One felt strip silences all 37 bars of a vibraphone. This part carries the felt and moves it down when the pedal is pressed.

Datum: mid-length (x positive towards the bass), centre line, top face.
- Felt: 30 mm wide, glued on top, under bars from x = -457 to 457.
- Two arms at x = 474 and -440 hinge it about an axis 50 mm to one side, 3.5 mm above the top.
- From below near mid-length: a pull lug at x = 4 to 8, an M6 stop bolt hanging at x = 32, its 10 mm hexagon head held by the beam, and a spring seat with a 6 mm peg at x = 64.
- Spring: 137 N at rest, 172 N with the pedal down.
- Bars and own weight: about 40 N, spread evenly. The ends must follow the middle within 0.1 mm.
- Room: 1,000 mm long, 48 mm wide.
- Indoor use; 400 a year.

Strength is no issue: 172 N over the 58 mm between spring and lug gives under 10 MPa even at the holes. Bow is. The arms only hinge, so the middle carries all the weight, and each half of the beam hangs out from it like a cantilever.

Half the weight, 20 N, is spread over 480 mm. A 30 x 20 x 2 mm tube would bow by 20 x 480³ / (8 x 210,000 x 10,500) = 0.125 mm, and its ends would miss the 0.1 mm by 0.025 mm. So the tube is 30 x 30 x 2 mm: 3 N heavier, it bows by 21.5 x 480³ / (8 x 210,000 x 28,000) = 0.05 mm.

The extra 10 mm is at the bottom, so the lug sits 10 mm lower, and the pull rod is clamped to suit. The designer of the spring's floor, which also stops the bolt, is asked to lower it by 10 mm, so that the spring keeps its 137 N. The bolt then swings 3 mm further there, and needs its slot 3 mm longer towards the hinge. The arms' designer is asked to end them 17 mm below the beam's top. With the pedal down, that leaves the treble arm's lower end 1.7 mm from the rail beside it; carried on to the tube's underside, it would touch. The arm is closest at the rail's top edge, which it clears by about 1 mm.

The tube is closed because the spring stands 58 mm from the lug. The arms, 914 mm apart, hold that couple with 172 x 58 / 914 = 11 N each, at 50 mm. This twists the tube by 550 x 914 / (80,000 x 45,000) = 0.00014 rad, or 0.007 mm at the felt. An open channel of the same size would give about 1.4 mm.

So it is stock S235 tube, which also welds well to arms and lug, sawn to 960 mm to reach past both arms, and powder-coated. The top is as wide as the felt. A 16 mm hole in the top lets the stop bolt and its socket wrench in, above a 6.6 mm hole in the bottom. A 6 mm hole takes the seat's peg.

The part in FreeCAD (millimetres):

```python
"""Damper beam."""

import FreeCAD as App
import Part
from FreeCAD import Vector

M6_HOLE = 6.6
BEAM_L, BEAM_W, BEAM_H, BEAM_WALL, BEAM_R = 960, 30, 30, 2, 3  # a closed steel tube, stiff against bow and twist
SPRING_X = 64
SEAT_PEG_D = 6
STOP_X = 32


def rounded_bar(width, height, radius):
    bar = Part.makeBox(BEAM_L, width, height, Vector(-BEAM_L / 2, -width / 2, -BEAM_H / 2 - height / 2))
    long_edges = [e for e in bar.Edges if e.BoundBox.XLength > BEAM_L / 2]
    return bar.makeFillet(radius, long_edges)


bore = rounded_bar(BEAM_W - 2 * BEAM_WALL, BEAM_H - 2 * BEAM_WALL, BEAM_R - BEAM_WALL)
beam = rounded_bar(BEAM_W, BEAM_H, BEAM_R).cut(bore)

# lets the stop bolt and its socket wrench in
beam = beam.cut(Part.makeCylinder(16 / 2, 2 * BEAM_WALL, Vector(STOP_X, 0, -2 * BEAM_WALL)))

for x, d in ((STOP_X, M6_HOLE), (SPRING_X, SEAT_PEG_D)):
    beam = beam.cut(Part.makeCylinder(d / 2, 2 * BEAM_WALL, Vector(x, 0, -BEAM_H)))

result = beam
Part.show(result)
```
